A robot's upper arm swings from -135° to 100° about its shoulder axis. The inner end of a cable loop must turn with it, held by a clip directly over the end of the motor on that axis. Design what carries the clip.

- Two ears on the arm have M4 threads 45.5 mm to each side of the axis and 18 mm above it; their faces are the datum.
- The motor's end cap stands 10 mm above the ears. It is round, of 35 mm radius about the axis, with a flat 19.5 mm above the axis.
- The clip, 9 mm wide and 22 mm high, needs an M4 thread 4.5 mm to one side of the middle, on the line between the ears.
- A fixed cover begins 42 mm above the ears. The piece turns inside a fixed opening of 69 mm radius.
- The cables pull by up to 10 N. Dry air; 800 a year.

The clip's screw sits over the motor's cap, so the piece has to step over it: a hat-shaped strap, laser-cut from 1.2 mm DC01 steel, bent four times and zinc plated.

Inside it is 70 wide and 14 high. That leaves 4 mm over the cap, for a nut and the end of its screw, and, at the strap's lower edge where the cap is about 66 wide, nearly 2 mm at each leg. With the clip on top the stack is 37 mm high, under the cover's 42. The feet end 51.5 from the middle, so the furthest corner swings at 57 mm radius, inside the 69 mm opening.

A 5.4 hole in the top takes a clinch nut, since no one can reach a nut between strap and motor. The strap is 14 wide, which leaves 4.3 to each side of that hole. There, 10 N straight outward on a 91 mm span gives at most 228 N mm over 2.06 mm³, or 110 MPa; the steel yields at 140 or more.

CAD program (CadQuery, mm):

```python
"""J2 bridge. Turns with the upper arm, and holds the inner end of the harness's loop."""

import cadquery as cq

CLEARANCE = {2.5: 2.9, 3: 3.4, 4: 4.5, 5: 5.5, 6: 6.6}


def both(*spots):
    """Each spot and its mirror image in the first coordinate."""
    return [(side * a, b) for a, b in spots for side in (1, -1)]


CLAMP_SHEET = 1.2
CLINCH_HOLE = 5.4  # for self-clinching M4 nuts
CLIP_WIDTH = 9
LOOP_CLIP = (-CLIP_WIDTH / 2, 35)
BRIDGE_WIDTH, BRIDGE_HEIGHT, BRIDGE_FOOT, BRIDGE_DEPTH = 70, 14, 51.5, 14  # spans the J2 encoder
BRIDGE_HOLES = both((45.5, 0))
BRIDGE_NUT = (LOOP_CLIP[0], 0)


def sized(spots, d):
    return [(*spot, d) for spot in spots]


def folded(corners, width):
    """A strip whose section has the corners (x, z, radius), reaching width / 2 to each side of y = 0."""
    strip = (
        cq.Workplane("XZ")
        .polyline([corner[:2] for corner in corners])
        .close()
        .extrude(width / 2, both=True)
    )
    for x, z, radius in corners:
        if radius:
            strip = strip.edges(cq.selectors.NearestToPointSelector((x, 0, z))).fillet(radius)
    return strip


def hat(width, height, foot, depth, holes):
    t, inner = CLAMP_SHEET, width / 2
    half = [(inner, height, t), (inner, 0, 2 * t), (foot, 0, 0), (foot, t, 0), (inner + t, t, t), (inner + t, height + t, 2 * t)]
    strap = folded(half + [(-x, z, r) for x, z, r in half[::-1]], depth)
    for x, y, d in holes:
        strap = strap.cut(cq.Workplane("XY", origin=(x, y, -t)).circle(d / 2).extrude(height + 3 * t))
    return strap


BRIDGE_HAT = (BRIDGE_WIDTH, BRIDGE_HEIGHT, BRIDGE_FOOT, BRIDGE_DEPTH, sized(BRIDGE_HOLES, CLEARANCE[4]) + sized([BRIDGE_NUT], CLINCH_HOLE))

result = hat(*BRIDGE_HAT)
```
